The shoulder and elbow joints of a robot, whose port faces stand 307 mm apart on one axis, need a link that carries 200 Nm of bending and a 6 mm wire bundle inside. Each port is 114 mm across and bears a spigot 104.96 mm in diameter and 25 mm long, with twelve M4 threads 30° apart at 10.75 mm from the port face; a rubber band 9.3 mm wide and 1.9 mm thick is to cover the screws, almost flush and sealed against splashes. A hose clamp with a 27 mm wide liner, made to suit, goes round mid-length, and the forearm, up to 86 mm thick, swings past on an axis 129.7 mm to one side; the yearly need is 1,000.

A link that swings with the arm should be light and stiff, so it is a closed tube. A356 cast in a permanent mould round a core gives the waisted shape at 1,000 a year, and the ends are turned.

- The wall is 4 mm. The outside runs from 114 mm at the ends to a 90 mm waist, where 200 Nm gives 200,000 / 22,250 = 9 MPa.
- Each end is bored to 105 mm, 26 mm deep, so the tube meets the port face before the spigot bottoms.
- The band lies in a groove 9.5 mm wide and 1.5 mm deep, which leaves 3 mm of wall under it. With the countersinks taken off at full width, the stress there is about 11 MPa.
- A 6 mm collar of full diameter stays beyond the groove. It puts the screws 2.7 diameters from the end and keeps the band from sliding off.
- The casting's gate is milled off at the waist, where the hose clamp hides the flat.
- At its widest the link stays 29.7 mm from the forearm.

The part in build123d (millimetres):

```python
"""Upper arm."""

from math import cos, hypot, radians, sin
from types import SimpleNamespace
from build123d import *

YAW, SHOULDER, ELBOW, WRIST_1, WRIST_2, WRIST_3 = 20, -2.8, 102.3, -35, -80, -8
SHOULDER_HEIGHT = 145.2
UPPER_ARM = 429
FOREARM = 411.5
FOREARM_STEP = 129.7
LARGE = SimpleNamespace(
    name="Large", neck_d=114, belly_d=120.8, length=159, port_z=85, port_x=61, flange_t=8, band_w=9.5,
    rim=(86, 118, 144), cap_rim=(103, 128, 147),  # heights behind, at the side and over the port
    cap_edge=9, panel_d=88, cap_pcd=103, cap_angles=(45, 135, 225, 315), link_collar=6,
    pilot_d=54, port_pcd=96, port_screw=(5, 16), dowel=(4, 10),
    link_ring_screw=(5, 14), link_seat=6, link_screw=(4, 12), spigot_d=105, link_bore=82,
    gear_d=108, race_d=88, ring_d=85, ring_h=10, ring_spigot=70, cup_d=64, gear_top=43.5, brim_t=3, adapter_t=4,  # size 25 gear
    ring_pcd=77, ring_screw=(4, 25), ring_screws=12, case_pcd=100, case_screw=(4, 55), case_screws=10,
    bearing=(35, 47, 7), stator_d=88, rotor_d=54, sleeve_d=38, stack=20, winding=6,
    floor_z=88, chamber_d=111, window_w=16, flange_seal=66, adapter_seal=88)
SMALL = SimpleNamespace(
    name="Small", neck_d=86, belly_d=90.8, length=115, port_z=60, port_x=46, flange_t=4.5, band_w=7.5,
    rim=(60, 85, 104), cap_rim=(73, 92, 106.5),
    cap_edge=6, panel_d=66, cap_pcd=73, cap_angles=(60, 180, 300), link_collar=4.5,
    pilot_d=42, port_pcd=70, port_screw=(4, 12), dowel=(3, 8),
    link_ring_screw=(4, 10), link_seat=3, link_screw=(3, 10), spigot_d=78, link_bore=58,
    gear_d=80, race_d=64, ring_d=60, ring_h=6.5, ring_spigot=49, cup_d=43.6, gear_top=33, brim_t=2.5, adapter_t=3,  # size 17 gear
    ring_pcd=54, ring_screw=(3, 16), ring_screws=8, case_pcd=74, case_screw=(3, 40), case_screws=12,
    bearing=(25, 37, 7), stator_d=65, rotor_d=38.5, sleeve_d=28, stack=12, winding=4,
    floor_z=62, chamber_d=82, window_w=14, flange_seal=45, adapter_seal=64)
for size in (LARGE, SMALL):
    size.seat_z = size.flange_t + 2  # the floor of the rigid ring's recess
    size.mouth_z = size.flange_t + size.band_w
    size.shoulder_z = size.gear_top + size.adapter_t
    size.stack_z = size.shoulder_z + size.winding + 0.5
    size.stack_top = size.stack_z + size.stack
    size.front_bearing_z = size.seat_z - size.bearing[2] + 0.5
    size.rear_bearing_z = size.gear_top - size.bearing[2] + 1
    size.ring_screw_z = size.ring_screw[0] + 0.5  # their heads lie sunk in the output face
    size.link_screw_z = size.link_collar + size.band_w / 2
    size.spigot_h = size.link_collar + 2 * size.band_w
LINK_SCREWS = 12
LEAD_IN = 0.5
BAND_T = 1.5
CAST_STOCK = 1.2
LARGE.washer, SMALL.washer = (0.5, 200), (0.35, 120)  # strip and force, above the wave generator's thrust of 160 and 65 N at peak torque
COUNTERSINK = 2.24  # in thread diameters, ISO 10642
LARGE.clutch, SMALL.clutch = (0.6, 120), (0.4, 40)
LEAD_ANGLE = 240
LARGE.bus_sockets, SMALL.bus_sockets = {"IN": (34, -31), "OUT": (37, 149)}, {"IN": (26, -35), "OUT": (30, 138)}  # radius and angle
LARGE.motor_socket, SMALL.motor_socket, BRAKE_SOCKET = (25.7, 263.6), (27.5, LEAD_ANGLE), (33, 112)
LARGE.bus_amps, SMALL.bus_amps, MOTOR_PEGS = 14, 7, (3, 16.04, 2.3)  # Mega-Fit header: the pegs' holes, their span and their offset from its middle
TABLE_H = 100
BASE_H = SHOULDER_HEIGHT - LARGE.port_z
UPPER_WAIST_D = 90
LINK_WALL = 4
GATE_FLAT = 0.2
ELBOW_PORT_X = 60
ELBOW_PORT_Z = FOREARM_STEP - LARGE.port_z
UPPER_SPAN, FOREARM_SPAN = UPPER_ARM - 2 * LARGE.port_x, FOREARM - ELBOW_PORT_X - SMALL.port_x
UNDER_Z = (Align.CENTER, Align.CENTER, Align.MAX)
FLIP = Rot(180, 0, 0)


def polar(r, angle, z=0):
    return r * cos(radians(angle)), r * sin(radians(angle)), z


def spaced(count, start=0.5):
    """Evenly spaced angles; the first lies at that part of a step."""
    return [360 * (k + start) / count for k in range(count)]


def radial(r, angle, z):
    """A place on a round wall, its z pointing outward and its x along the wall's axis."""
    return Location(Plane(polar(r, angle, z), (0, 0, 1), polar(1, angle)))


def port(j):
    return radial(j.port_x, 0, j.port_z)


def chamfered(profile):
    """The corners (r, z) of a closed half section, in which (r, z, c) has a chamfer c."""
    corners = []
    for k, (r, z, *cut) in enumerate(profile):
        for near in (profile[k - 1], profile[(k + 1) % len(profile)]) if cut else ():
            share = cut[0] / hypot(near[0] - r, near[1] - z)
            corners.append((r + (near[0] - r) * share, z + (near[1] - z) * share))
        corners += [] if cut else [(r, z)]
    return corners


def half_section(profile, rounds=()):
    """A sketch to revolve about z; rounds gives (corner's number, radius)."""
    with BuildSketch(Plane.XZ) as section:
        with BuildLine():
            Polyline(chamfered(profile), close=True)
        make_face()
        for corner, radius in rounds:
            fillet(section.vertices().sort_by_distance(profile[corner][:2])[0], radius)
    return section.sketch


def sink(d, depth, lead_in=0):
    """A hole into the face at each current location."""
    Cylinder(d / 2, depth, align=UNDER_Z, mode=Mode.SUBTRACT)
    if lead_in:
        with Locations((0, 0, 0.1)):
            Cone(d / 2 - 0.1, d / 2 + lead_in + 0.1, lead_in + 0.2, align=UNDER_Z, mode=Mode.SUBTRACT)


def countersunk_hole(m, depth, run_out=0):
    with Locations((0, 0, run_out)):
        sink(clearance(m), depth + run_out, (COUNTERSINK * m - clearance(m)) / 2 + run_out)


def barrel_section(radius, heights):
    with BuildSketch(Plane.XZ) as section:
        with BuildLine():
            side = Spline([(radius(z), z) for z in heights])
            Polyline(side @ 1, (0, heights[-1]), (0, heights[0]), side @ 0)
        make_face()
    return section.sketch


def clearance(m):
    return {2: 2.4, 3: 3.4, 4: 4.5, 5: 5.5, 6: 6.6, 10: 11}[m]


def turned(profile):
    with BuildPart() as part:
        revolve(half_section(profile), Axis.Z)
    return part.part


def link_radius(j, waist_d, span):
    """The waisted outline of a link, from the port face at z = 0."""
    half = span / 2 - j.link_collar - j.band_w
    swell = lambda z: (hypot(0.4, (z - span / 2) / half) - 0.4) / (hypot(0.4, 1) - 0.4)
    return lambda z: (waist_d + (j.neck_d - waist_d) * swell(z)) / 2


def link_core(j, waist_d, span):
    radius, past = link_radius(j, waist_d, span), CAST_STOCK + 1
    with BuildPart() as core:
        revolve(barrel_section(lambda z: radius(z) - LINK_WALL, [(span + 2 * past) * k / 12 - past for k in range(13)]), Axis.Z)
        Cylinder(j.spigot_d / 2 - 1.5, 3 * span, mode=Mode.INTERSECT)
    return core.part


def link_outside(j, waist_d, span):
    with BuildPart() as body:
        revolve(barrel_section(link_radius(j, waist_d, span), [span * k / 12 for k in range(13)]).rotate(Axis.Z, 165), Axis.Z)
    return body.part


def link_ends(span):
    return [Pos(), Pos(0, 0, span) * FLIP]


def link_screws(j):
    return [radial(j.neck_d / 2 - BAND_T, angle, j.link_screw_z) for angle in spaced(LINK_SCREWS, 0)]


def band_seat(j):
    """What is turned off a link's end: a collar of full wall stays beyond the band's groove, so the screws stand 2.7 diameters from the end."""
    out, seat, shoulder = j.neck_d / 2, j.neck_d / 2 - BAND_T, j.link_collar + j.band_w
    return [(out - 0.3, 0), (out, 0.3), (out, j.link_collar), (seat, j.link_collar), (seat, shoulder), (j.belly_d, shoulder), (j.belly_d, 0)]


ELBOW_PORT = radial(ELBOW_PORT_X, 0, ELBOW_PORT_Z)
BASE = Pos(0, 0, TABLE_H)
J1 = BASE * Pos(0, 0, BASE_H) * Rot(0, 0, YAW - 90)
J2 = J1 * port(LARGE) * Rot(0, 0, SHOULDER)
J3 = J2 * Pos(UPPER_ARM, 0) * Rot(0, 0, 180)
BEND = J3 * Rot(0, 0, 180 + ELBOW) * FLIP
J4 = BEND * Pos(FOREARM, 0, ELBOW_PORT_Z - SMALL.port_z) * Rot(0, 0, 180)
J5 = J4 * Rot(0, 0, -WRIST_1) * port(SMALL).inverse()
J6 = J5 * Rot(0, 0, -WRIST_2) * port(SMALL).inverse()
END = J6 * Rot(0, 0, 180 - WRIST_3) * FLIP
UPPER, FORE = J2 * port(LARGE), BEND * ELBOW_PORT
LARGE.places, SMALL.places = [J1, J2, J3], [J4, J5, J6]
LARGE.outputs = [BASE * Pos(0, 0, BASE_H), J1 * port(LARGE), BEND * FLIP]
SMALL.outputs = [J5 * port(SMALL), J6 * port(SMALL), END * FLIP]
LARGE.links, SMALL.links = [UPPER * end for end in link_ends(UPPER_SPAN)], [FORE * end for end in link_ends(FOREARM_SPAN)]
j = LARGE
waist_d = UPPER_WAIST_D
span = UPPER_SPAN

with BuildPart() as part:
    add(link_outside(j, waist_d, span))
    add(link_core(j, waist_d, span), mode=Mode.SUBTRACT)
    with BuildSketch(Plane(radial(waist_d / 2 - GATE_FLAT, 0, span / 2))):  # the gate is milled off here, under the clamp
        SlotCenterToCenter(4, 20)
    extrude(amount=5, mode=Mode.SUBTRACT)
    with Locations(link_ends(span)):
        add(turned(band_seat(j)), mode=Mode.SUBTRACT)
        with Locations(FLIP):
            sink(j.spigot_d, j.spigot_h + 1, LEAD_IN)
        with Locations(link_screws(j)):
            countersunk_hole(j.link_screw[0], 5, 0.9)  # it grazes the groove's walls

result = part.part
```
